In a trailer coupler, this piece swings under the back of a 50 mm ball and locks it in. Positions are (rearwards, upwards) in mm from the ball's centre, with the jaw shut on the ball.

- It turns on a 12.7 mm sleeve at (34, 8).
- Two links, 16.4 mm apart, push it shut through an 8 mm rivet at (37, -19).
- The links' other pin is at (49, -4), where the handle's end, 8 mm in radius, turns in the same plane as the jaw.
- The ball pushes rearwards with 3 kN at centre height, and down on the jaw's lower tip with 1 kN.
- The ball's neck must be able to tilt 20 degrees before it touches.
- Mud and grease. 1,000 a year.

The outline is flat apart from the face that meets the ball, so I laser cut the jaw from 15.88 mm S355 plate. That leaves 0.25 mm beside each link. The seat is then milled as part of a sphere of 25.1 mm radius, which spreads the load over the ball.

The seat reaches about 14 mm below the ball's centre, far enough to hook under it. Below that tip the front edge leans back by 20 degrees to clear the tilting neck.

The pivot's hole is 13 mm and leaves just over 3 mm of steel to the seat. A greased ball presses only square to its surface, so both pushes act through its centre. The rearward push acts 8 mm below the pivot and makes 24 N·m; the downward push acts 34 mm ahead of it and adds 34 N·m. The links push at a lever of about 19 mm, so together they carry 3.0 kN. A hollow of 9.5 mm radius at the back clears the handle's end by 1.5 mm. The jaw is tumbled and zinc plated.

The model, in CadQuery:

```python
"""Jaw. The handle's links swing it under the back of the ball."""

from math import radians, tan
import cadquery as cq

jaw_pivot = (34, 8)
rivet_hole = 8.3
jaw_pin, toggle_pin = (37, -19), (49, -4)  # the links' two pins: in the jaw and in the handle's end
jaw_w = 15.88
jaw_boss = 10
jaw_seat = 25.1
jaw_tip, ball_pitch = (20, -12), 20  # the ball's neck swings this many degrees before it meets the jaw
link_w = 16
pivot_hole = 13

(y, z), sole = jaw_pivot, jaw_pin[1] - link_w / 2
toe, heel = (jaw_tip[0] + (jaw_tip[1] - sole) * tan(radians(ball_pitch)), sole), (jaw_pin[0] + link_w / 2, sole)

toggle = cq.Workplane("YZ").center(*toggle_pin).circle(link_w / 2 + 1.5).extrude(jaw_w, both=True)

result = (
    cq.Workplane("YZ")
    .moveTo(*jaw_tip)
    .lineTo(*toe)
    .lineTo(*heel)
    .lineTo(heel[0], toggle_pin[1])
    .lineTo(y + jaw_boss, toggle_pin[1])
    .lineTo(y + jaw_boss, z)
    .threePointArc((y, z + jaw_boss), (y - jaw_boss, z))
    .close()
    .extrude(jaw_w / 2, both=True)
    .edges("|X")
    .edges("<Z")
    .fillet(link_w / 2)
    .cut(toggle)
    .cut(cq.Workplane("XY").sphere(jaw_seat))
    .copyWorkplane(cq.Workplane("YZ", origin=(jaw_w / 2, 0, 0)))
    .pushPoints([jaw_pivot])
    .hole(pivot_hole)
    .pushPoints([jaw_pin])
    .hole(rivet_hole)
)
```
